Where a fixed air jacket meets the turning shoe holder of a welding extruder, a ring has to pass air at 350 °C from one to the other with little leakage, while the holder swings through 360° on a bearing of its own. The holder's rear end is the datum: it is a 304 cylinder 45 mm across and 8.7 mm long, with an air inlet that reaches out to 40.4 mm diameter, and the jacket, a 304 tube of 43 mm outside and 41 mm inside, begins 6.3 mm behind it and must hold here airtight for good. No load passes between holder and ring apart from knocks in use; the yearly need is 3,000.

The joint must stay open enough to turn and closed enough to hold air. I let the holder into a socket 45.3 mm across and 3 mm deep. It enters by 2.7 mm, which leaves 0.15 mm all round and 0.3 mm at the floor, and the air has to turn a corner to escape. Ring and holder are both 304 and grow alike, so the gap stays when they are hot.

The ring is turned, 49 mm outside and 13 mm long. Its middle bore of 41 mm matches the tube's inside and clears the holder's inlet. At the rear a 43 mm counterbore, 4 mm deep, seats the tube against a shoulder for welding. A 2 mm chamfer thins the rim there to 1 mm, the tube's own thickness, so the rim's edge and the tube's wall melt evenly.

Welding pulls the tube out of true, so the socket is bored only afterwards. A socket finished before might rub on the holder.

The part in FreeCAD (millimetres):

```python
"""Jacket ring. z = 0 is its front face, 2.7 mm ahead of the holder's rear end; z points rearward, to the jacket."""

import FreeCAD as App
import Part
from FreeCAD import Vector

HOLDER_D = 45
JACKET_X, JACKET_D, JACKET_T = 30, 43, 1
JACKET_RING_X, JACKET_RING_D, JACKET_RING_L = 21, 49, 13
HOLDER_SOCKET_L, HOLDER_SOCKET_PLAY = 3, 0.3  # the holder turns in the jacket ring


def rod(d, z0, z1):
    return Part.makeCylinder(d / 2, z1 - z0, Vector(0, 0, z0))


ring = rod(JACKET_RING_D, 0, JACKET_RING_L)
ring = ring.makeChamfer(2, [e for e in ring.Edges if e.CenterOfMass.z > JACKET_RING_L - 0.01])
ring = ring.makeChamfer(0.6, [e for e in ring.Edges if e.CenterOfMass.z < 0.01])
ring = ring.cut(rod(JACKET_D - 2 * JACKET_T, 0, JACKET_RING_L))
ring = ring.cut(rod(JACKET_D, JACKET_X - JACKET_RING_X, JACKET_RING_L))
ring = ring.cut(rod(HOLDER_D + HOLDER_SOCKET_PLAY, 0, HOLDER_SOCKET_L))

result = ring.removeSplitter()
Part.show(result)
```
